The front wall of a robot's chassis hangs from the deck and takes the push when the robot runs against something. Two braces stiffen it, and this is one of them.

Measure from the corner between the wall's inner face and the deck's underside.

- The wall reaches 89 below the deck. The brace should support it over nearly all of that.
- Push on the wall: 570 N for each brace, 75 below the deck, toward the rear.
- A swinging axle beam has its front face 61.5 behind the wall. It needs at least 5 of clearance.
- Robot used indoors; hands reach this area during service.
- Needed: 400 a year.

A flat gusset does this with the least work: 4 mm S235, laser-cut, tumbled to take off the sharp edges, then welded to the wall and the deck.

It is 87 mm high and 54 mm long at the deck, which leaves 7.5 mm to the axle beam. The bending is greatest at the deck: 570 N × 75 mm = 43 N m. The section there is 4 × 54²/6 = 1,940 mm³, so the stress is 22 MPa.

Lower down there is less to carry, so the rear edge slopes in to a 15 mm foot. That foot still backs the wall below the line of the push. The top 15 mm of the rear edge stays upright, so the gusset meets the deck with a square end and not a thin point.

The part in build123d (millimetres):

```python
"""Nose web. Flat; it braces the chassis's front wall against the deck.

The origin is at its foot, on the wall's inner face and 87 below the deck; x runs to the rear and y up.
"""

from build123d import *

GROUND_CLEARANCE = 39
FLOOR_T = 2
WEB_T = 4
DECK_Z = 128
WEB_Z = GROUND_CLEARANCE + FLOOR_T
WEB_H = DECK_Z - WEB_Z
NOSE_WEB_L = 54
NOSE_WEB_TIP = 15


def polygon(points, radii=None):
    """A closed polygon; radii rounds the corners whose numbers it names."""
    with BuildSketch(mode=Mode.PRIVATE) as shape:
        with BuildLine():
            Polyline(*points, close=True)
        make_face()
        for k, radius in (radii or {}).items():
            fillet(shape.vertices().sort_by_distance((*points[k], 0))[0], radius)
    return shape.sketch


with BuildPart() as plate:
    with BuildSketch():
        add(polygon([(0, 0), (NOSE_WEB_TIP, 0), (NOSE_WEB_L, WEB_H - NOSE_WEB_TIP), (NOSE_WEB_L, WEB_H), (0, WEB_H)]))
    extrude(amount=WEB_T / 2, both=True)

result = plate.part
```
